Between its lower and upper rims, a robot's round base frame draws in to a closed wall, 39 to 47 mm further in. This part closes the rear half of that hollow against spatter and stray hands. Heights are from the floor plates' underside, angles from straight back.

- Both rims are 565.8 mm across. The frame's foot ends at 54 mm and its top at 480 mm.
- Each rim has M6 threads at -80°, 0° and +80°, at heights of 70 and 464 mm.
- A neck, 200 mm wide, sticks out backward between 153 and 303 mm, to 292 mm from the axis. A box, 370 mm wide and 214 mm high, is later screwed to its face and is centred on it.
- The robot's cables run through the neck into the box, and stay fixed in it when it is unscrewed.
- Behind the cover, an earth stud stands on the foot at +35°, 297 mm from the axis and up to 76 mm high. Two M20 screw heads stand at ±52°, 329 mm from the axis and up to 68 mm high. All are fitted after the cover.
- The robot's column turns above, from 521 mm up.
- A separate half closes the front and meets this one at ±90°.
- A 3 mm band, from 400 to 517 mm high, lies over it under the same upper screws.
- It must come off for service, without lifting the robot.
- 1,000 a year.

The cover carries no load, so 2 mm DC01 sheet is enough. It is laser cut flat with its holes and window, rolled to a 283 mm inside radius, and powder coated.

It stands from 57 to 479 mm, 3 mm clear of the foot and 1 mm below the frame's top. Each end stops 0.4° short of the half circle. That leaves about 2 mm per side at the seams for rolling error and paint.

The window goes round the neck: 22° to either side, about 106 mm from the middle, and from 149 to 307 mm high. This gives 6 mm at the sides and 4 mm above and below, enough to slide the cover on from behind. The box then hides the whole window.

Six 7 mm holes take M6 screws into the rims. The spare millimetre allows for the spread of a rolled part. The upper three hold the band too.

In one piece, the cover does not come off for service. Slid back, it meets the earth stud after 6 mm. It would have to rise 19 mm to pass, and the neck allows 4 mm. A closed window also stays threaded on the cables.

So the sheet is cut from the window's lower corners down to the lower edge, 2 mm wide, at ±22°. Two bridges, each 3 mm high, stay in each cut, from 100 and from 146 mm up, so that the cover is rolled, painted and fitted in one piece. Once its six screws are in, and before the box goes on, the four bridges are sawn through with a narrow blade, for which the hollow behind leaves room, and their bare ends are touched up with paint. For service, the box is first unscrewed and drawn back on its cables, as it hangs 28 mm down behind the strip under the neck. The strip then comes off by its own screw, at 0°, and the other five screws free the rest. It lifts by 25 of the 42 mm below the column, slides back over the stud and the screw heads, and lets the cables out through the gap below.

The part in build123d (millimetres):

```python
"""Rear drum cover."""

import math
from functools import cache
from typing import NamedTuple
from build123d import *

PITCH = {3: 0.5, 4: 0.7, 5: 0.8, 6: 1, 8: 1.25, 10: 1.5, 12: 1.75, 16: 2, 20: 2.5}
TAP_DRILL = {3: 2.5, 4: 3.3, 5: 4.2, 6: 5, 8: 6.8, 10: 8.5, 12: 10.2, 16: 14, 20: 17.5}
DRILL_POINT = 140


def top(z, x=0, y=0):
    return Plane((x, y, z), (1, 0, 0), (0, 0, 1))


def polar(r, angle):
    return r * math.cos(math.radians(angle)), r * math.sin(math.radians(angle))


def radial(r, angle, z):
    """The plane that touches an upright cylinder."""
    return Plane((*polar(r, angle), z), (*polar(1, angle + 90), 0), (*polar(1, angle), 0))


def shifted(plane, x, y=0, z=0):
    return Plane(plane.from_local_coords((x, y, z)), plane.x_dir, plane.z_dir)


class Holes(NamedTuple):
    plane: Plane
    spots: tuple
    d: float
    depth: float
    through: bool = True
    point: float = DRILL_POINT


class Taps(NamedTuple):
    """Metric threads, coarse unless a fine pitch is given; blind ones are drilled three pitches deeper."""
    plane: Plane
    spots: tuple
    d: float
    depth: float
    through: bool = False
    fine: float = 0
    point: float = DRILL_POINT

    @property
    def pitch(self):
        return self.fine or PITCH[self.d]

    @property
    def core(self):
        return self.d - self.fine if self.fine else TAP_DRILL[self.d]


def trace(points):
    """Lines and arcs round an outline. A third number rounds that corner, or chamfers it if negative."""
    path = []
    for before, (x, y, *size), after in zip([points[-1], *points], points, [*points[1:], points[0]]):
        at = Vector(x, y)
        a, b = (Vector(*before[:2]) - at).normalized(), (Vector(*after[:2]) - at).normalized()
        half = math.radians(a.get_angle(b)) / 2
        if not size or not size[0]:
            path.append((at, None))
        elif size[0] < 0:
            path += [(at - a * size[0], None), (at - b * size[0], None)]
        else:
            leg, sag = size[0] / math.tan(half), size[0] / math.sin(half) - size[0]
            path += [(at + a * leg, None), (at + b * leg, at + (a + b).normalized() * sag)]
    return [(p, q, via) for (p, _), (q, via) in zip([path[-1], *path], path) if (q - p).length > 1e-6]


def anticlockwise(points):
    return list(points if sum(a[0] * b[1] - a[1] * b[0] for a, b in zip(points, [*points[1:], points[0]])) > 0 else points[::-1])


def outline(points):
    return Face(Wire([Edge.make_three_point_arc(p, via, q) if via else Edge.make_line(p, q) for p, q, via in trace(anticlockwise(points))]))


def spun(section, plane=Plane.XY):
    """A half section of (radius, height), revolved about the plane's axis."""
    return Solid.revolve(Plane.XZ * outline(section), 360, Axis.Z).moved(plane.location)


def drilled_depth(holes):
    return holes.depth + (3 * holes.pitch if isinstance(holes, Taps) and not holes.through else 0)


def drill(*patterns):
    tools = []
    for p in patterns:
        r, deep = (p.core if isinstance(p, Taps) else p.d) / 2, drilled_depth(p)
        tip = [(0, -deep)] if p.through else [(0, -deep - r / math.tan(math.radians(p.point / 2))), (r, -deep)]
        step = [(r, -p.depth)] if deep > p.depth else []
        section = list(dict.fromkeys([*tip, *step, (p.d / 2, -p.depth), (p.d / 2, 1), (0, 1)]))
        tools += [spun(section, shifted(p.plane, *spot)) for spot in p.spots]
    add(tools, mode=Mode.SUBTRACT)


DRUM_R, DRUM_T, DRUM_LOW, DRUM_HIGH, DRUM_SEAM = 283, 2, 57, 479, 0.4
DRUM_SCREW_ANGLES, DRUM_SCREW_LOW, DRUM_SCREW_HIGH = (-80, 0, 80), 70, 464
DRUM_CUTS = (DRUM_LOW - 1, 100), (103, 146)  # from and to which height each side is cut under the window; the bridges left are sawn through once the cover is screwed on
NECK_Z = 228
NECK_HIGH = 150


def sector(inner, outer, first, last):
    arcs = [[polar(r, a) for a in (first, (first + last) / 2, last)] for r in (inner, outer)]
    return Wire([Edge.make_three_point_arc(*arcs[0]), Edge.make_line(arcs[0][2], arcs[1][2]), Edge.make_three_point_arc(*arcs[1][::-1]), Edge.make_line(arcs[1][0], arcs[0][0])])


class Shell(NamedTuple):
    """Half a rolled drum, facing +X. Its screws lie at DRUM_SCREW_ANGLES; a window is half its angle, its foot and its head."""
    r: float
    t: float
    low: float
    high: float
    screws: tuple
    window: tuple = ()
    hole: float = 7


FRONT_DRUM = Shell(DRUM_R, DRUM_T, DRUM_LOW, DRUM_HIGH, (DRUM_SCREW_LOW, DRUM_SCREW_HIGH))
REAR_DRUM = FRONT_DRUM._replace(window=(22, NECK_Z - NECK_HIGH / 2 - 4, NECK_Z + NECK_HIGH / 2 + 4))


def roll_shell(shell):
    with BuildPart() as drum:
        extrude(top(shell.low) * Face(sector(shell.r, shell.r + shell.t, DRUM_SEAM - 90, 90 - DRUM_SEAM)), shell.high - shell.low, dir=(0, 0, 1))
        if shell.window:
            half, foot, head = shell.window
            extrude(top(foot) * Face(sector(shell.r - 5, shell.r + 10, -half, half)), head - foot, dir=(0, 0, 1), mode=Mode.SUBTRACT)
            for first in (-half, half - DRUM_SEAM):  # without the strip under the window, the rest comes off over the neck and its cables
                for start, end in DRUM_CUTS:
                    extrude(top(start) * Face(sector(shell.r - 5, shell.r + 10, first, first + DRUM_SEAM)), end - start, dir=(0, 0, 1), mode=Mode.SUBTRACT)
        drill(*(Holes(radial(shell.r + shell.t, a, z), ((0, 0),), shell.hole, shell.t + 1) for a in DRUM_SCREW_ANGLES for z in shell.screws))
    return drum.part


@cache
def make_rear_drum_cover():
    return roll_shell(REAR_DRUM)


result = make_rear_drum_cover()
```
